- Outer cover of the left thigh strut on a worn leg frame. It encloses the load-bearing tube and the length lock, and holds one edge of the thigh cuff.
- Datum: the tube's axis; heights from the knee axis.
- Tube: 18 mm square, heights 58 to 340. It takes the leg load.
- Knee fork: its shoulder is at height 28.
- Lock: 18 mm wide, heights 251 to 343, reaching 32.5 mm behind the axis. Its lever must be reached from behind. The lever's 3 mm pin crosses at height 295, 26 mm behind the axis. It also holds the lock to this part and the lid, against the pull when the length is let out to its stop.
- A flat lid closes the leg side: 17.5 mm inwards of the axis up to height 218, 9 mm from height 253.
- Cuff shell: 1.5 mm sheet of 120 mm outside radius, its axis 105 mm inwards and 29 ahead at height 171, leaning back 3 degrees, in a direction 26 degrees inwards of straight back. It is to be fixed behind the strut, between heights 76 and 238.
- Loads: hand tension of the cuff, knocks against rock. Rain and mud.
- Arms swing past: stay within 20 mm outwards of the axis.
- 200 a year.

The tube carries the leg load, so this part only has to cover, locate, hold the cuff and keep the lock in by its lever's pin. A tub that opens towards the leg does that and leaves a mould without side cores for its inside. Glass-filled PA6 takes knocks at a wall of about 1.7 to 2 mm, which the front wall and most of the outer one have. Beside the lock the outer wall thins from 1.9 mm to 1.2 at its rear edge. The lock backs that edge above height 279 only; from there down to 251 it stands free beside the lever, and a knock may crack it. Before the mould is cut, the wall's inside must come 0.6 mm inwards there, between heights 251 and 278 and from 15 mm behind the axis to the edge, which makes the edge 1.8 mm and clears lock and lever; the model below still has the thinner edge. The rear wall is drafted on both faces, and thins from 2.2 mm to 1.7 at the lid. If it began at 1.7 mm, it would have only 1.2 there. The cuff shell, between heights 76 and 238, shields it only in part, for a window in the shell lies behind the wall's thin side, and below that shell it is bare to rock: so its inside stands 0.5 mm further forward over its whole height.

The front wall has 0.75 degrees of draft, the rear one 0.5 to 0.6. Outwards of the fin the rear wall's outside leans the wrong way, by less than 0.1 mm: the mould is to be cut straight there.

It runs from height 28.3, just clear of the fork, to 343. Outwards it reaches 11 mm from the axis.

Over the lock the rear is left open for the lever, and a 3.2 mm hole passes the lever's pin. Here the inside lies 0.1 mm from the tube's outer face, a gap for adhesive. At the pin the wall is 1.5 mm thick: a pull of 200 N, shared with the lid, presses it with 100 / (3 x 1.5) = 22 MPa, which glass-filled PA6 bears with ease.

A curved fin, 2 mm thick, stands 13 mm out behind and follows the inside of the cuff shell with 0.1 mm for the bond. The shell pulls on the rear wall there, so five ribs stand inside that wall, between heights 90 and 230. They stop 0.7 to 0.9 mm short of the tube.

The part in CadQuery (millimetres):

```python
"""Left thigh housing."""

import math
import cadquery as cq

SPAR = 18
LOCK_L = 92
LOCK_BACK = -32.5
LOCK_WAIST = -22.5
LOCK_EDGE = [(-14, 0), (LOCK_BACK, -5, 3), (LOCK_BACK, -53, 15), (LOCK_WAIST, -75, 15)]  # y, z
LEVER_PIVOT = (-26, -48)
LEVER_PIN_HOLE = 3.2  # in housing and lid
FORK_SHOULDER = 28
WALL, DRAFT, LID_T, LID_R = 1.8, 0.75, 1.2, 3
REAR_MORE = 0.5  # added inside the rear wall, which its two drafts thin towards the lid
FRONT, REAR, CROWN_AT, OUTSIDE, WING_T = 11.5, -24, -5, 11, 1.5
START, MOUTH = FORK_SHOULDER + 0.3, 343
ROWS = [(20, 7.3, 0.8), (62, OUTSIDE, 3), (85, OUTSIDE, 5.8), (222, OUTSIDE, 5.8), (250, OUTSIDE, 0.8), (350, OUTSIDE, 0.8)]  # z, outer face, fall of its crown
RIM = (-17.5, 218, 253)  # the lid's depth and joggle
RIBS = (90, 125, 160, 195, 230)
WING_ROOT, WING_Y, WING_R, WING_LEAN, WING_Z = 2.5, 29, 120, 3, 171
FIN = (76, 91, 236, 238)
FIN_END, FIN_T = -37, 2


def tand(a):
    return math.tan(math.radians(a))


def outline(corners):
    """A face through corners (u, v) or (u, v, radius)."""
    points = [c[:2] for c in corners]
    face = cq.Sketch().polygon([*points, points[0]])
    for u, v, radius in (c for c in corners if len(c) > 2):
        face = face.vertices(cq.selectors.NearestToPointSelector((u, v, 0))).fillet(radius).reset()
    return face


def prism(corners, axis, start, end):
    """An outline drawn out along "x" (corners in y, z), "y" (in x, z) or "z"."""
    plane, origin, way = {
        "x": ("YZ", (start, 0, 0), 1),
        "y": ("XZ", (0, start, 0), -1),
        "z": ("XY", (0, 0, start), 1),
    }[axis]
    return cq.Workplane(plane, origin=origin).placeSketch(outline(corners)).extrude(way * (end - start))


def smooth(rows, z):
    """The values at z on curves that pass through the rows without overshooting them."""
    k = min(max(sum(r[0] <= z for r in rows) - 1, 0), len(rows) - 2)
    rates = [[(v - u) / (b[0] - a[0]) for u, v in zip(a[1:], b[1:])] for a, b in zip(rows, rows[1:])]
    slopes = [rates[0], *([2 * p * q / (p + q) if p * q > 0 else 0 for p, q in zip(a, b)] for a, b in zip(rates, rates[1:])), rates[-1]]
    h = rows[k + 1][0] - rows[k][0]
    t = (z - rows[k][0]) / h
    return [(1 + 2 * t) * (1 - t) ** 2 * a + t * (1 - t) ** 2 * h * p + t * t * (3 - 2 * t) * b + t * t * (t - 1) * h * q
            for a, b, p, q in zip(rows[k][1:], rows[k + 1][1:], slopes[k], slopes[k + 1])]


def steps(start, end, count):
    return [start + (end - start) * k / count for k in range(count + 1)]


def lock_z(z):
    """A height on the lock as the strut sees it."""
    return MOUTH + z


def beyond_rim():
    depth, low, high = RIM
    line = [(depth, -60), (depth, low, LID_R + LID_T), (-SPAR / 2, high, LID_R), (-SPAR / 2, MOUTH + 60)]
    return prism([*line, (-200, MOUTH + 60), (-200, -60)], "y", -200, 200)


def front_round(corner, end, radius):
    """Where the front corner's fillet leaves the outer face and meets the front."""
    along = (end - corner).normalized()
    setback = radius / math.tan(math.acos(-along.y) / 2)
    return corner - cq.Vector(0, setback), corner + along * setback


def rear_round(corner, end, crown, radius):
    """Where the rear corner's fillet leaves the rear and meets the crown's arc."""
    crown_r = (crown ** 2 + (CROWN_AT - corner.y) ** 2) / (2 * crown)
    crown_centre = cq.Vector(corner.x + crown - crown_r, CROWN_AT)
    along = (end - corner).normalized()
    inward = cq.Vector(along.y, -along.x) * radius
    offset = corner + inward - crown_centre
    b = offset.dot(along)
    setback = -b - math.sqrt(b ** 2 - offset.dot(offset) + (crown_r - radius) ** 2)
    on_rear = corner + along * setback
    centre = on_rear + inward
    return on_rear, crown_centre + (centre - crown_centre) * (crown_r / (crown_r - radius))


def strut_loft(wall, start, end):
    """The housing's outside, or the room in it."""
    rear_rows = [(lock_z(z), y) for z, y in ((-400, REAR), (-LOCK_L, REAR), (-78, REAR), (-50, LOCK_BACK - 1), (0, LOCK_BACK - 1), (20, LOCK_BACK - 1))]
    sections = []
    for z in steps(start, end, round(abs(end - start) / 7)):
        (outer, crown), (rear,) = smooth(ROWS, z), smooth(rear_rows, z)
        outer, rear, front, inner = outer - wall, rear + (wall + REAR_MORE if wall else 0), FRONT - wall, -22 - wall
        lean = (outer - inner) * tand(DRAFT)
        inner_front = cq.Vector(inner, front + lean / 2)
        inner_rear = cq.Vector(inner, rear + (-lean if wall else lean) / 1.5)
        front_a, front_b = front_round(cq.Vector(outer, front - lean / 2), inner_front, 3.5 - wall)
        rear_a, rear_b = rear_round(cq.Vector(outer - crown, rear), inner_rear, crown, 1)
        sections.append(
            cq.Workplane("XY", origin=(0, 0, z))
            .moveTo(outer, CROWN_AT)
            .lineTo(front_a.x, front_a.y)
            .tangentArcPoint((front_b.x, front_b.y), relative=False)
            .lineTo(inner_front.x, inner_front.y)
            .lineTo(inner_rear.x, inner_rear.y)
            .lineTo(rear_a.x, rear_a.y)
            .tangentArcPoint((rear_b.x, rear_b.y), relative=False)
            .tangentArcPoint((outer, CROWN_AT), relative=False)
            .close()
            .val()
        )
    return cq.Workplane(obj=cq.Solid.makeLoft(sections))


def strut_skin():
    edge = [(y, lock_z(z), *r) for y, z, *r in LOCK_EDGE]
    side = [(30, lock_z(2)), (LOCK_EDGE[0][0], lock_z(2)), *edge, (LOCK_WAIST, lock_z(1 - LOCK_L)), (-40, lock_z(1 - LOCK_L)), (-40, 0), (30, 0)]
    ends = [(20, START + 40 * tand(DRAFT)), (-20, START), (-20, MOUTH + 0.1), (20, MOUTH - 40 * tand(DRAFT))]
    return (
        strut_loft(0, START - 3, MOUTH + 3)
        .intersect(prism(side, "x", -30, 30))
        .intersect(prism(ends, "y", -60, 60))
    )


def strut_room():
    """The inside, with ribs behind the spar. Round the lock it is open to the rear."""
    lock = [(-30, -45), (SPAR / 2 + 0.1, -45), (SPAR / 2 + 0.1, SPAR / 2 + 0.5, 1.2), (-30, SPAR / 2 + 0.5 + 39 * tand(DRAFT))]
    room = strut_loft(WALL - 0.1, START - 1.5, lock_z(-LOCK_L + 0.5))
    for z in RIBS:
        rib = prism([(15, z - 0.8), (15, z + 0.8), (-30, z + 0.4), (-30, z - 0.4)], "y", -30, -SPAR / 2 - 0.6)
        room = room.cut(rib.intersect(prism([(15, -SPAR / 2 - 0.6), (-8, -SPAR / 2 - 0.9), (-10, -30), (15, -30)], "z", z - 2, z + 2)))
    taper = [(-30, lock_z(-LOCK_L - 0.6)), (20, lock_z(-LOCK_L + 0.1)), (20, lock_z(5)), (-30, lock_z(5))]
    return room.union(prism(lock, "z", -400, 400).intersect(prism(taper, "y", -60, 60)))


def wing_axis():
    """The axis of the cuff's shell, which leans back along its own root."""
    reach = math.sqrt(WING_R ** 2 - (WING_Y - REAR) ** 2)
    lean = cq.Vector(REAR - WING_Y, -reach, 0) * (tand(WING_LEAN) / WING_R) + cq.Vector(0, 0, 1)
    return cq.Plane((WING_ROOT - reach, WING_Y, WING_Z), cq.Vector(0, 1, 0).cross(lean), lean)


def strut_fin():
    """The shell is bonded to it."""
    radius = WING_R - WING_T - 0.1
    return (
        cq.Workplane(wing_axis())
        .workplane(offset=-120)
        .circle(radius)
        .circle(radius - FIN_T)
        .extrude(240)
        .intersect(prism(list(zip((REAR + 1, FIN_END, FIN_END, REAR + 1), FIN)), "x", -50, 50))
    )


def housing():
    pin_hole = (
        cq.Workplane("YZ", origin=(SPAR / 2, LEVER_PIVOT[0], lock_z(LEVER_PIVOT[1])))
        .circle(LEVER_PIN_HOLE / 2)
        .extrude(2 * WALL)
    )
    return strut_skin().cut(beyond_rim()).union(strut_fin()).cut(strut_room()).cut(pin_hole)


right = housing()

result = right.mirror("YZ")
```
